In a switched power strip, this conductor joins one outlet's live spring forks to the relay board behind them. The origin is on the outlet block's back, at the outlet's centre in x and at the live pole in y. In mm, x runs along the strip, y toward the earth pole and z toward the outlet's front.

1. One part serves two outlet types. Either a fork 3.6 wide in x is welded on at x −2, y 0; or the same fork goes at x 0.4 and a second one at x −4, with a base 0.8 wide in x and 6 long in y.
2. An insulating rib stands at y 2.6. The forks enter the block through a pocket, open at the back from x −6.8 to 2.6 and at least from y −2.8 to 2.8, which cuts the rib back as far.
3. The board's near side is at z −12. It is 1.6 thick, with a soldering slot 3.8 × 1.2 at x −3, y −3.4.
4. A plastic deck from z −3.15 to −4.75 supports the part from behind with a ridge 1.2 thick in y, which stands at y 0 and ends at z −0.95. The deck will be opened to suit the part.
5. Current is 16 A. A plug blade pushes with up to 33 N.

Needed: 240,000 a year.

Copper 0.8 mm thick carries the current and takes both a weld and solder. The part is blanked, bent once on a multi-slide, and tinned after the forks are welded on.

The foot lies level with the block's back, across the mouth of the fork pocket. The board sets its height, not the block, so the solder takes a blade's pull on the way out. It spans x −5.2 to 2.3, which covers the weld areas of all three fork positions, so one blank serves both outlet types. Its edge stops 0.15 mm short of the insulating rib's face, and at least 0.35 mm from the rib where the pocket cuts it back, except at the pocket's corner near x 2.6, which is rounded to 0.65 mm and leaves 0.2 mm.

The tail turns 90 degrees with an inner radius of one thickness and runs straight to the board. It is 5.2 mm wide, or 4.2 mm² of copper. Its shoulders rest on the board, so the blade's push does not hang on the solder alone. The push lands 3.4 mm beside the tail and tips the foot, which the deck's ridge stops after 0.15 mm.

Only the pin is narrower, at 3 mm, to enter the slot. There the current density is 16 / 2.4 = 6.7 A/mm², but over just 3 mm. The pin passes the 1.6 mm board by 1.4 mm, enough for a solder fillet.

The model, in FreeCAD:

```python
"""Line contact. A foot for one outlet's line forks, and a tail that is soldered into the relay board."""

import math

import FreeCAD as App
import Part
from FreeCAD import Vector

FLANGE = (109, 44.6, 2)
CORE_H = 18
C14_POLES = 14
RECESS_Z = FLANGE[2] - CORE_H
BLOCK_BACK = RECESS_Z - 1.6
PLAY = 0.15  # a side, where a moulding places another piece
RELAY_BOARD_Z = -29.6
BARRIER_Y = (2.25, 4.4)
BAR_T, BAR_R, BAR_SIDE = 0.8, 0.8, BARRIER_Y[1] + PLAY
FOOT_X, FOOT_W, TAIL_X, TAIL_Y = (-5.2, 2.3), 3.8, (-5.2, 0), -3.4
TAIL_L, PIN_X, PIN_W, PIN_L = BLOCK_BACK - RELAY_BOARD_Z, -3, 3, 3

inner, radius = C14_POLES / 2 - BAR_SIDE, BAR_R + BAR_T / 2
bend_y, bend_z = TAIL_Y + radius, -BAR_T / 2 - radius


def point(y, z):
    return Vector(TAIL_X[0], y, z)


def bend_middle(r):
    return point(bend_y - r * math.sqrt(0.5), bend_z + r * math.sqrt(0.5))


outer_start = point(bend_y, 0)
outer_end = point(TAIL_Y - BAR_T / 2, bend_z)
tail_outer = point(TAIL_Y - BAR_T / 2, -TAIL_L)
tail_inner = point(TAIL_Y + BAR_T / 2, -TAIL_L)
inner_start = point(TAIL_Y + BAR_T / 2, bend_z)
inner_end = point(bend_y, -BAR_T)

profile = [
    Part.LineSegment(point(inner, 0), outer_start),
    Part.Arc(outer_start, bend_middle(BAR_R + BAR_T), outer_end),
    Part.LineSegment(outer_end, tail_outer),
    Part.LineSegment(tail_outer, tail_inner),
    Part.LineSegment(tail_inner, inner_start),
    Part.Arc(inner_start, bend_middle(BAR_R), inner_end),
    Part.LineSegment(inner_end, point(inner, -BAR_T)),
    Part.LineSegment(point(inner, -BAR_T), point(inner, 0)),
]
bar = Part.Face(Part.Wire([c.toShape() for c in profile])).extrude(
    Vector(TAIL_X[1] - TAIL_X[0], 0, 0)
)
foot = Part.makeBox(
    FOOT_X[1] - FOOT_X[0], FOOT_W, BAR_T, Vector(FOOT_X[0], inner - FOOT_W, -BAR_T)
)
pin = Part.makeBox(
    PIN_W, BAR_T, PIN_L, Vector(PIN_X - PIN_W / 2, TAIL_Y - BAR_T / 2, -TAIL_L - PIN_L)
)

result = bar.fuse(foot).fuse(pin).removeSplitter()
Part.show(result)
```
